The ankle of a prosthetic foot needs a part that carries a screwed-in alignment pyramid on top and two leaf springs, 6 and 8 mm thick, upright against its back; 1,000 are built a year. All heights count from the centre of the pyramid's dome, on the shin's axis: the stud seats at 14.5 mm on a 39.6 mm face, its M16 x 1 thread reaches down to 4 mm and a 3 mm cross pin holds it at 6.5 mm, while the leaves' front face stands 11 mm behind the axis, with an M10 bolt at -6.5 mm and an M8 at -28.5 mm, and the front leaf starts to bend toward the toes at -39.5 mm. Push-off brings 1,600 N upward at 107 mm ahead of the axis, running up to 2,500 N, and the foot gets wet.

The toe's load tries to pry the leaves off backward, pivoting on the block's lower edge. About that edge it is 1,600 N x 118 mm = 189 N·m, and the upper bolt, 32.5 mm higher, holds it with at most 5.8 kN. Running's 2,500 N makes that 295 N·m and 9.1 kN. So the stronger bolt goes on top, and the leg reaches down to where the leaf's bend begins.

The leg is 26 mm wide and widens to 31 mm at its foot, where the leaf presses. The lower rear edge is rounded to 7 mm and leaves the leaf free to bend. Beside the lower bolt's hole the section is 18 x 20 mm, or 1,200 mm³. The full 172 N·m of push-off would give it 143 MPa, and running's 268 N·m 223 MPa; 7075-T6 yields near 500.

A 42 mm flange with a raised seat carries the stud. Both bolt holes are tapped right through. The block is milled half from each side, then from above, drilled in a jig and clear-anodised against sweat and water.

CAD program (CadQuery, mm):

```python
"""Foot block."""

import cadquery as cq

FOOT_DOME_Z = 129.5
DOME_RIM_R = 19.8
STUD_SEAT_Z = 14.5
STUD_THREAD = 16
STUD_TAPPED_Z = 3
STUD_HOLE_Z = 1.5
STUD_PIN_D, STUD_PIN_L, STUD_PIN_Z, STUD_PIN_ROOM = 3, 22, 6.5, 1.5
BLOCK_FLANGE_D, BLOCK_FLANGE_Z, BLOCK_FLANGE_TOP, LEG_W, LEG_X, NOSE_W, NOSE_TOP = 42, 9, 13, 26, 11, 31, -35
LEG = [(-19, 9, 3.5), (-13, -1, 10), (-6.5, -46, 7), (11, -46, 7)]
BOLT_ZS = (123, 101)
BOLT_DS = (10, 8)
CLEAR_ABOVE = 1.5


def drill(body, at, along, *stages):
    """Cuts a hole into the body: stages of (diameter, depth)."""
    start = cq.Workplane(cq.Plane(origin=at, normal=along)).workplane(offset=-CLEAR_ABOVE)
    for d, depth in stages:
        body = body.cut(start.circle(d / 2).extrude(depth + CLEAR_ABOVE))
    return body


DOWN = (0, 0, -1)
FORE = (-1, 0, 0)


def seat_stud(body, foot, rear):
    """Adds a stud's collar from height foot over the dome centre, with its thread, and its pin's hole from a face so far behind the centre."""
    body = body.union(cq.Workplane("XY", origin=(0, 0, foot)).circle(DOME_RIM_R).extrude(STUD_SEAT_Z - foot))
    body = drill(body, (0, 0, STUD_SEAT_Z), DOWN, (STUD_THREAD, STUD_SEAT_Z - STUD_TAPPED_Z), (STUD_THREAD - 1, STUD_SEAT_Z - STUD_HOLE_Z))
    return drill(body, (rear, 0, STUD_PIN_Z), FORE, (STUD_PIN_D - 0.02, rear + STUD_PIN_L / 2), (STUD_PIN_D - 0.2, rear + STUD_PIN_L / 2 + STUD_PIN_ROOM))


def leg_slab():
    """The foot block's leg from the side, with its root under the flange."""
    r = BLOCK_FLANGE_D / 2 + 4
    corners = [*LEG, (LEG_X, BLOCK_FLANGE_Z, 3.2)]
    outline = [(-r, BLOCK_FLANGE_TOP), (-r, BLOCK_FLANGE_Z), *[(x, z) for x, z, _ in corners], (r, BLOCK_FLANGE_Z), (r, BLOCK_FLANGE_TOP)]
    slab = (
        cq.Workplane("XZ", origin=(0, BLOCK_FLANGE_D / 2 + 1, 0))
        .polyline(outline)
        .close()
        .extrude(BLOCK_FLANGE_D + 2)
    )
    for x, z, radius in corners:
        slab = slab.edges(cq.selectors.NearestToPointSelector((x, 0, z))).fillet(radius)
    return slab


block = leg_slab()
for width, low in ((NOSE_W, -60), (LEG_W, NOSE_TOP)):
    block = block.cut(
        cq.Workplane("XY", origin=(0, 0, low))
        .pushPoints([(0, width / 2 + 15), (0, -width / 2 - 15)])
        .rect(60, 30)
        .extrude(BLOCK_FLANGE_Z - low)
    )
block = block.intersect(cq.Workplane("XY").cylinder(200, BLOCK_FLANGE_D / 2))
block = seat_stud(block, BLOCK_FLANGE_TOP, LEG_X)
for z, d in zip(BOLT_ZS, BOLT_DS):
    block = drill(block, (LEG_X, 0, z - FOOT_DOME_Z), FORE, (d, 32))

result = block
```
